A remote handling vehicle has two upright side rails of 20 mm S235 plate. This part ties them together behind the rear axle. Heights are from the floor, lengths from the wheelbase's middle.

- The rails' inner faces are 260 mm either side of the centre line.
- Their top edges are at 475 mm, where the deck plate lies flat across both. Their lower edges are at 260 mm.
- The rails end 1,000 mm back, with the lower corner rounded to 30 mm.
- A lamp cable's grommet, in a 24 mm hole, sits in each rail 935 mm back and 390 mm up. Keep clear of it.
- About 300 kg of battery and electrics stands on the deck here. Allow a sideways shock of 1 g, 3 kN at deck level; the rails are held at the axle, 215 mm lower.
- Indoors, under the deck, wiped with decontaminant.
- Three a year.

The part has to keep two rails square to each other, so I want a plate that stands upright across them and resists racking in its own plane. It is a plain rectangle, 520 mm wide to fill the gap and 175 mm high.

The shock gives 3 kN x 215 mm, shared by two corners, about 320 N m at each. On 20 x 175² / 6 = 102,000 mm³ that is 3 MPa. Stress doesn't set the thickness, so I take the rails' own 20 mm S235 and cut it from the same sheet.

The top edge is flush with the rails at 475 mm, so the deck rests on it too. The lower edge stays 40 mm above the rails' underside. Set 10 mm in from the rails' ends, the plate clears the grommets and leaves a ledge for the weld. It is laser-cut, welded to both rails and painted with the frame.

CAD program (build123d, mm):

```python
"""Rear plate, drawn lying flat.

X is up, from the lower edge at 300 mm above the floor; Y runs across, from the centre line;
Z is the thickness and points to the rear, from 970 mm behind the wheelbase's middle.
"""

from build123d import *

DECK_Z = 490
DECK_T = 15
FRAME_HALF, FRAME_T, AXLE_PAD_Z = 280, 20, 260
FRAME_TOP = DECK_Z - DECK_T
PITCH = {3: 0.5, 4: 0.7, 5: 0.8, 6: 1, 8: 1.25, 10: 1.5, 12: 1.75, 16: 2, 20: 2.5}
TAP_DRILL = {3: 2.5, 4: 3.3, 5: 4.2, 6: 5, 8: 6.8, 10: 8.5, 12: 10.2, 16: 14, 20: 17.5}
REAM_STOCK = 0.3
PZ = (0, 0, 1)


def pilot_depth(bore):
    """How deep the tap drill goes at its full diameter."""
    return bore.depth + 3 * PITCH[bore.d] * bore.blind


def drill(bores):
    """Cuts holes into the part being built; threads are plain, at their major diameter."""
    tools = []
    for b in bores:
        steps = [(b.sink / 2, 0), (b.d / 2, (b.sink - b.d) / 2)] if b.sink else [(b.d / 2, 0)]
        steps.append((b.d / 2, b.depth - 0.5 * (b.blind and b.kind == "reamed")))
        if b.blind and b.kind == "reamed":
            steps += [((b.d - REAM_STOCK) / 2, b.depth - 0.5), ((b.d - REAM_STOCK) / 2, b.depth)]
        if b.blind and b.kind == "tapped":
            steps += [(TAP_DRILL[b.d] / 2, b.depth), (TAP_DRILL[b.d] / 2, pilot_depth(b))]
        steps.append((0, steps[-1][1] + 0.6 * steps[-1][0] * b.blind))
        section = Face(Wire.make_polygon([(0, 0, 0), *((r, 0, z) for r, z in steps)]))
        tools.append(Plane(b.at, z_dir=b.along).location * Solid.revolve(section, 360, Axis.Z))
    add(tools, mode=Mode.SUBTRACT)


def rounded(corners):
    """A face from its corners; a third number rounds that corner."""
    with BuildSketch(mode=Mode.PRIVATE) as sketch:
        add(Face(Wire.make_polygon([c[:2] for c in corners])))
        for x, y, r in (c for c in corners if len(c) == 3):
            fillet(sketch.vertices().sort_by_distance((x, y, 0))[0], r)
    return sketch.sketch


def plate(outline, thickness, bores=(), windows=()):
    """A flat piece on z = 0."""
    with BuildPart() as part:
        extrude(outline, thickness, PZ)
        for window in windows:
            extrude(window, thickness, PZ, mode=Mode.SUBTRACT)
        if bores:
            drill(bores)
    return part.part


length = FRAME_TOP - AXLE_PAD_Z - 40
width = 2 * (FRAME_HALF - FRAME_T)
thickness = FRAME_T
windows = ()

result = plate(rounded([(0, -width / 2), (length, -width / 2), (length, width / 2), (0, width / 2)]), thickness, (), windows)
```
